On two of a robot's struts an electronics box must sit beside the tube, in a short gap between two clamps. Design what carries it. Datum: tube axis, midway between the clamps; y sideways, z up to a battery plate.

- Tube: 31.75 mm outside. The clamps' facing sides are at x ±21 mm, and their ears reach y ±26.5.
- The plate's underside is at z 46 and its edge at y 34.5. It has 2.5 mm holes for 2.2 mm tapping screws at x ±13, y 31.
- Box: 48 long, 18 deep and 39.5 high, about 50 g. Its open top must be closed. It has screw bosses at x ±13, 14.5 mm from its tube side, and its top belongs at z 11.
- Landings jolt it at 1,800 m/s², about 90 N.
- It must not turn about the plate's screws.

Ten a year, indoors.

The box is longer than the gap between the clamps, so it has to stand outside their ears. The ledge puts its near side at y 27, 0.5 mm clear of them.

One PA12 powder print links the three neighbours, which at ten a year is cheaper than a milled bracket with several joints. A block 41.4 mm long sits astride the tube, 0.3 mm clear of it and of each clamp. Its cheeks stop it swinging about the two plate screws.

A 7.5 mm thick leg rises to the plate, with a 23 × 14 mm window in it. The ledge, 3 mm thick, covers the box's open top and takes its two screws. They sit 7 mm beyond the leg, so 90 N along them gives 630 N mm on a 41.4 × 3 mm section: about 10 MPa. An outward jolt acts at the box's middle, about 20 mm below the ledge, and gives about 30 MPa, against about 45 MPa for this nylon. That has to be tested. The block is hollowed behind the box down to 2 mm walls, open to one side so the powder comes out.

The model, in build123d:

```python
"""Holder base, for the two upright struts. Origin on the tube's axis, midway between the clamps, z up to the plate: a block astride the tube, a ledge for the box (the holder), and a windowed leg to the plate."""

from build123d import *

DOWN = (Align.CENTER, Align.CENTER, Align.MAX)
SIDES = (1, -1)
TUBE_D = 31.75
TUBE_R = TUBE_D / 2
LEAD_IN = 0.5
TAPPING_PILOT = 1.7
TAPPING_CLEAR = 2.5
CLAMP_W = 8
SHORT = dict(foot=21, clamp_x=44, length=96, aside=(0, 0, 0))  # crosswise and fore-and-aft struts
TALL = dict(foot=46, clamp_x=25, length=160, aside=(0, 10.5, -10))  # uprights: the holder stands aside on its base, clear of the clamps
HOLDER_L, HOLDER_TOP, HOLDER_BACK, HOLDER_FRONT = 48, -18.5, 16.5, 34.5
HOLDER_WALL = 2
HOLDER_SCREWS = [(side * 13, 31) for side in SIDES]
PILOT_DEPTH = 7.5
BASE_PLAY, BASE_HALF, BASE_CHEEK, BASE_LEDGE, BASE_R = 0.3, 18.5, -17, 3, 1.5  # the base fills the room between an upright's clamps, astride the tube
BASE_WINDOW = (23, 14)
SHORT["supply"] = (-12, [(38, -20, 37), (30, -28, 37)], (0, -24, 5), [(0, -14, -20), (0, 21, -28)])
TALL["supply"] = (10, [(37, 18, 62), (24, 40, 56)], (0, 52, -2), [(0, 56, -29), (0, 48, -38)])
FROM_BACK = (Align.CENTER, Align.MIN)

foot, aside = TALL["foot"], Vector(TALL["aside"])
length, channel = 2 * (TALL["clamp_x"] - BASE_PLAY) - CLAMP_W, TUBE_R + BASE_PLAY
back, top, ledge = HOLDER_BACK + aside.Y, HOLDER_TOP + aside.Z, SHORT["foot"] + aside.Z
with BuildPart() as part:
    with BuildSketch(Plane.YZ) as section:
        Polygon((-BASE_HALF, BASE_CHEEK), (-channel, BASE_CHEEK), (-channel, 0), (channel, 0), (channel, top), (back, top), (back, ledge), (HOLDER_FRONT, ledge),
                (HOLDER_FRONT, foot), (back, foot), (back, BASE_HALF), (-BASE_HALF, BASE_HALF), align=None)
        Circle(channel, mode=Mode.SUBTRACT)
        fillet(section.vertices().sort_by_distance((-BASE_HALF, BASE_HALF))[0], BASE_R)
        chamfer([section.vertices().sort_by_distance(corner)[0] for corner in ((-channel, BASE_CHEEK), (channel, top))], LEAD_IN)
    extrude(amount=length / 2, both=True)
    with BuildSketch(Plane.XY.offset(ledge)), Locations((0, aside.Y)):
        with Locations((0, HOLDER_BACK)):
            Rectangle(HOLDER_L, HOLDER_FRONT - HOLDER_BACK, align=FROM_BACK)
        with Locations(*HOLDER_SCREWS):
            Circle(TAPPING_CLEAR / 2, mode=Mode.SUBTRACT)
    extrude(amount=BASE_LEDGE)
    with BuildSketch(Plane.XZ), Locations((0, BASE_HALF)):
        Rectangle(*BASE_WINDOW, align=FROM_BACK)
    extrude(amount=-HOLDER_FRONT, mode=Mode.SUBTRACT)
    # Hollow behind the holder
    with BuildSketch(Plane.XZ.offset(-back)), Locations((0, (top + ledge) / 2)):
        RectangleRounded(length - 2 * HOLDER_WALL, ledge - top - 2 * HOLDER_WALL, BASE_R)
    extrude(amount=back - channel - HOLDER_WALL, mode=Mode.SUBTRACT)
    with Locations((0, 0, foot)), Locations(*HOLDER_SCREWS):
        Cylinder(TAPPING_PILOT / 2, PILOT_DEPTH, align=DOWN, mode=Mode.SUBTRACT)

result = part.part
```
